- Inlet valve of a hand air pump: lets air and water up into the chamber, and holds the vacuum in the suction pipe between strokes.
- Seat: flat and level, 20 mm bore, 29 mm outside.
- Cage: 34 mm across, with four lips on a 27 mm circle, their undersides 11 mm above the seat. The valve has to go in past the lips by hand and then stay.
- When open, it should throttle the flow no more than the bore does.
- 51 kPa presses it on to the seat. The air is dry at first, then comes silty water.
- 1,000 a year, and it is a spare part.

A loose disk needs no hinge or spring: flow lifts it, and weight and pressure shut it. Neoprene seals on a plain machined seat and bends enough to pass the lips.

To match the 20 mm bore the lift must be a quarter of it, 5 mm. The cage is 11 mm high, so the disk is 6 mm thick, which is also a stock sheet. At 51 kPa it carries π/4 × 20² × 0.051 = 16 N, a shear of 0.04 MPa round the bore.

The diameter is 33 mm. That leaves 0.5 mm all round in the cage, covers the seat even when the disk lies to one side, and puts 3 mm under each lip. Both faces are flat and alike, so it can't be fitted upside down. A steel-rule die cuts it in one stroke.

The part in FreeCAD (millimetres):

```python
"""Check disk."""

import FreeCAD as App
import Part
from FreeCAD import Vector

DISK_D = 33
DISK_T = 6

disk = Part.makeCylinder(DISK_D / 2, DISK_T, Vector(0, 0, 0), Vector(0, 0, 1))

result = disk
Part.show(result)
```
